A 5.6 kg rack unit hangs by its two front corners, with nothing under its rear. Design the bracket that joins each side to the rack. Datum: the unit's side face, its front face and its mid-height; x outward, y back, z up, in mm.
- Unit: M4 threads behind the side face at y 16 and 41, z ±13. They take small-head countersunk screws, M4 × 6, with heads 7 mm across; an ordinary M4 head, about 8 mm, is too big.
- Rack: M6 holes at x 11.35, z ±15.875. The post's inner edge is at x 3.8, and the unit must slide past it.
- The bracket ends at x 20.1, the edge of a 19 inch panel, and stays within z ±22.2.
- Load: half the weight, 27.5 N, acting 161 mm behind the post's face. The unit is also drawn out by these brackets.
- It earths the unit to the rack.
- 20,000 a year, left and right together.

The rear overhang governs. 27.5 N × 161 mm, shared over the 31.75 mm between rack holes, pulls the lower screw with 139 N. On a 10.35 mm lever, the lower half of a 2 mm flange (21.85 mm high) sees 99 MPa. I take 140 MPa as a low yield for galvanised steel DX51D, so 2 mm holds and 1 mm would not.

The bracket is a plain L with a 47 mm leg. The leg uses 2 mm of the 3.8 mm beside the post. Its four M4 heads sit in 7 mm countersinks, 1.25 mm deep, so nothing catches as the unit slides in.

The rack holes are slots, 11.2 × 6.4 mm, to take up sideways error. Everything is symmetrical about mid-height, so one part turned over serves the other side, and 20,000 a year come from one progressive die. Paint is kept off the flange's back and the countersinks, where bare zinc makes the earth contact.

The model, in OpenSCAD:

```openscad
// Ear. The right ear; turned over, it is the left one.

$fn = 96;

WIDTH = 442.4;
HEIGHT = 43.7;
PANEL_W = 482.6;
RACK_HOLES_X = 465.1;
RACK_HOLES_Z = 31.75;
RACK_SLOT = [11.2, 6.4];
EAR_T = 2;
EAR_BEND = 1.6;
EAR_L = 47;
EAR_R = 2;
EAR_HOLE = 4.5;
EAR_SINK = 7;
EAR_W = (PANEL_W - WIDTH) / 2;
EAR_HOLES = [for (y = [16, 41], z = [-13, 13]) [y, z]];

t = EAR_T;
eps = 0.01;

function arc(c, r, from, to, n = 24) =
    [for (i = [0:n]) let (a = from + (to - from) * i / n) c + r * [cos(a), sin(a)]];

// The section of a bent sheet.
module folded(length, width, thickness, radius) {
    bend = radius + thickness;
    polygon(concat(
        [[0, length]],
        arc([bend, bend], bend, 180, 270),
        [[width, 0], [width, thickness]],
        arc([bend, bend], radius, 270, 180),
        [[thickness, length]]
    ));
}

// What rounding takes off a corner that points to +x +y.
module corner(r) {
    translate([-r, -r])
        difference() {
            square(r + eps);
            circle(r);
        }
}

module slot(size) {
    hull()
        for (s = [-1, 1])
            translate([s * (size[0] - size[1]) / 2, 0])
                circle(d = size[1]);
}

// Countersunk at 90 degrees, down from z = 0.
module csk_hole(d, sink, depth) {
    rotate_extrude()
        polygon([
            [0, -depth - eps],
            [d / 2, -depth - eps],
            [d / 2, -(sink - d) / 2],
            [sink / 2 + eps, eps],
            [0, eps]
        ]);
}

module ear() {
    difference() {
        translate([0, 0, -HEIGHT / 2])
            linear_extrude(HEIGHT)
                folded(EAR_L, EAR_W, t, EAR_BEND);

        // rounded corners
        for (m = [0, 1])
            mirror([0, 0, m]) {
                translate([EAR_W, t + eps, HEIGHT / 2])
                    rotate([90, 0, 0])
                        linear_extrude(t + 2 * eps)
                            corner(EAR_R);
                translate([-eps, EAR_L, HEIGHT / 2])
                    rotate([90, 0, 90])
                        linear_extrude(t + 2 * eps)
                            corner(EAR_R);
            }

        // slots
        for (s = [-1, 1])
            translate([(RACK_HOLES_X - WIDTH) / 2, t + eps, s * RACK_HOLES_Z / 2])
                rotate([90, 0, 0])
                    linear_extrude(t + 2 * eps)
                        slot(RACK_SLOT);

        // countersunk holes
        for (p = EAR_HOLES)
            translate([t, p[0], p[1]])
                rotate([0, 90, 0])
                    csk_hole(EAR_HOLE, EAR_SINK, t);
    }
}

ear();
```
